- Brings the light of 18 LEDs to the front of a fire alarm panel. Unlit lamps should look dark.
- Datum: centre of the control plate's rear face, x right, y up.
- Oval openings, 6.2 × 3.7 mm, go through the plate and its film, 1.4 mm in all. Zone lamps: x −104.75, −87.25, −69.75, −52.25, with fire at y 37.5 and fault at y 22.5. Status lamps: ten at x −22, from y 37.5 down, 8.2 mm apart.
- The circuit board lies 6.8 mm behind the plate. Behind each opening is an LED, up to 4 mm wide in x and 1.2 mm high.
- Buttons and posts fill x −121 to −36 below y 12; two more posts stand at x −10, y ±39.
- One panel needs all 18 lamps, and 4,000 panels are built a year.

Eighteen loose pipes would mean 72,000 small pieces to place each year. One moulding in smoked polycarbonate does it in one go, and the tint keeps unlit lamps dark.

Each pipe ends in a 5.6 × 3.1 mm oval, 0.3 mm clear of its opening and flush with the film. Behind the plate it widens to 8 × 3.4 mm. The ends form 0.9 mm shoulders that set its depth. The foot is 6.5 mm long, which leaves 0.3 mm to the board, and an arch 4.4 mm wide and 1.4 mm high stands astride the LED.

Spines of 4 × 1.5 mm run above and to the right of the buttons, lie against the plate and are taped to it. Branches 1.6 mm wide tie in the pipes. The fire and fault pipes of one zone share a straight branch, so leakage between them has to be tested. Feet have 1° of draft.

The model, in CadQuery:

```python
"""Light pipe. All 18 pipes in one moulding."""

import math

import cadquery as cq

T = 1.2
KEYPAD_X = -78.5
KEY_PITCH = 17.5
FIRE_Y, FAULT_Y, STATUS_X, STATUS_PITCH = 37.5, 22.5, -22, 8.2
LAMP = (5.6, 3.1)
LAMP_AT = [(KEYPAD_X + (i - 1.5) * KEY_PITCH, y) for y in (FIRE_Y, FAULT_Y) for i in range(4)]
LAMP_AT += [(STATUS_X, FIRE_Y - i * STATUS_PITCH) for i in range(10)]
FILM = 0.2
DISPLAY_POST = 8
DRAFT = 1
PIPE_FOOT, PIPE_ARCH, PIPE_PLAY = (8, 3.4), (4.4, 1.4), 0.3
SPINE_W, SPINE_T, SPINE_OFF, BRANCH_W = 4, 1.5, 7.5, 1.6  # bars that tie the light pipes together
FASCIA_Y = T + FILM
FASCIA_BACK, DISPLAY_Y = FASCIA_Y + T, FASCIA_Y + DISPLAY_POST


def lamp_pipe():
    """Its shoulder, z = 0, lies behind the fascia; it stands astride its LED."""
    length = DISPLAY_Y - FASCIA_BACK - PIPE_PLAY
    draw = 2 * length * math.tan(math.radians(DRAFT))
    foot = (
        cq.Workplane("XY")
        .rect(*PIPE_FOOT)
        .workplane(offset=-length)
        .rect(PIPE_FOOT[0] - draw, PIPE_FOOT[1] - draw)
        .loft()
    )
    width, height = PIPE_ARCH
    top = width / 2 - height / math.tan(math.radians(85))
    arch = (
        cq.Workplane("XZ")
        .polyline([
            (-width / 2, -length),
            (width / 2, -length),
            (top, height - length),
            (-top, height - length),
        ])
        .close()
        .extrude(PIPE_FOOT[1], both=True)
    )
    lamp = cq.Workplane("XY").ellipse(LAMP[0] / 2, LAMP[1] / 2).extrude(T + FILM)
    return foot.cut(arch).union(lamp)


one, x, y = lamp_pipe(), STATUS_X - SPINE_OFF, (FIRE_Y + FAULT_Y) / 2
left, low = LAMP_AT[0][0] - SPINE_W / 2, LAMP_AT[-1][1] - SPINE_W / 2
pipes = (
    cq.Workplane("XY")
    .moveTo(x, low)
    .rect(SPINE_W, FIRE_Y + SPINE_W / 2 - low, centered=(True, False))
    .extrude(-SPINE_T)
    .moveTo(left, y)
    .rect(x - left, SPINE_W, centered=(False, True))
    .extrude(-SPINE_T)
    .pushPoints([(lamp_x, y) for lamp_x, _ in LAMP_AT[:4]])
    .rect(BRANCH_W, FIRE_Y - FAULT_Y)
    .extrude(-SPINE_T)
    .pushPoints([(x, lamp_y) for _, lamp_y in LAMP_AT[8:]])
    .rect(SPINE_OFF, BRANCH_W, centered=(False, True))
    .extrude(-SPINE_T)
    .edges("|Z")
    .fillet(0.5)
)
for lamp_x, lamp_y in LAMP_AT:
    pipes = pipes.union(one.translate((lamp_x, lamp_y, 0)))

result = pipes
```
